A hexacopter carries each rotor on a tubular arm. This arm serves the rotors that turn anticlockwise; 36 are needed a year.

Distances run from the arm's inner end.
- Inner socket: bore 28.1 mm, 48 mm deep, with a level M3 cross bolt at 32 mm.
- Motor pod: bore 28.1 mm, its floor at 372 mm, with an M3 cross bolt at 356.5 mm. This bolt sets the rotor's cant: seen from the outer end, it is turned 3 degrees anticlockwise from the inner one.
- Rotor axis at 414 mm; thrust up to 50 N upward.
- Two 2.8 mm wires and one of 1.6 mm run inside.
- On some arms an aerial holder is located from below at 176 mm by the tip of a 2.2 mm screw. Elsewhere water must drain there.
- Material cost matters more than the last bit of stiffness.

The two bores fix a 28 mm outside diameter and a length of 372 mm. I saw it from phenolic laminate tube, which is cheap and needs only cross-drilling.

With a 1 mm wall the section modulus is 553 mm³. At the socket's mouth the thrust has a lever of 366 mm: 18.3 N m, or 33 MPa. At about 7 GPa the tip rises 15 mm at full thrust, which I accept for the cost.

Both bolt holes are 3.2 mm and run nearly level, close to the neutral axis for lift. Drilling the outer one 3 degrees round builds the cant into the tube, so nobody has to set it at assembly.

The 2.3 mm hole at 176 mm goes through the lower wall only. It locates the holder or drains the tube. It lies on the tension side: 22 MPa there may reach about 65 at its edge, so a sample tube gets a load test.

The part in OpenSCAD (millimetres):

```openscad
// Arm tube CCW. It runs along z from its inner end; x points down, y is level.

$fn = 96;

TUBE_D = 28;
ARM_WALL = 1;
TUBE_START = 4;
CROSS_BOLT_X = 36;
ARM_L = 418;
CANT = 3;
POD_SEAT = -42;
POD_BOLT_X = -57.5;
AERIAL_X = 180;
KEY_HOLE = 2.3;
eps = 0.01;

hand = 1;
across = 90 + hand * CANT;  // the pod's bolt sets the rotor's cant

module tube(d, bore, length) {
    difference() {
        cylinder(d = d, h = length);
        translate([0, 0, -eps])
            cylinder(d = bore, h = length + 2 * eps);
    }
}

// A hole square to the tube, from start (measured from its axis) out past the wall at angle.
module drill(x, angle, d, start = -TUBE_D) {
    translate([0, 0, x - TUBE_START])
        rotate([0, 90, angle])
            translate([0, 0, start])
                cylinder(d = d, h = TUBE_D - start);
}

difference() {
    tube(TUBE_D, TUBE_D - 2 * ARM_WALL, ARM_L + POD_SEAT - TUBE_START);
    drill(CROSS_BOLT_X, 90, 3.2);
    drill(ARM_L + POD_BOLT_X, across, 3.2);
    drill(AERIAL_X, 0, KEY_HOLE, start = 0);  // places the aerial holder, and drains the other arms
}
```
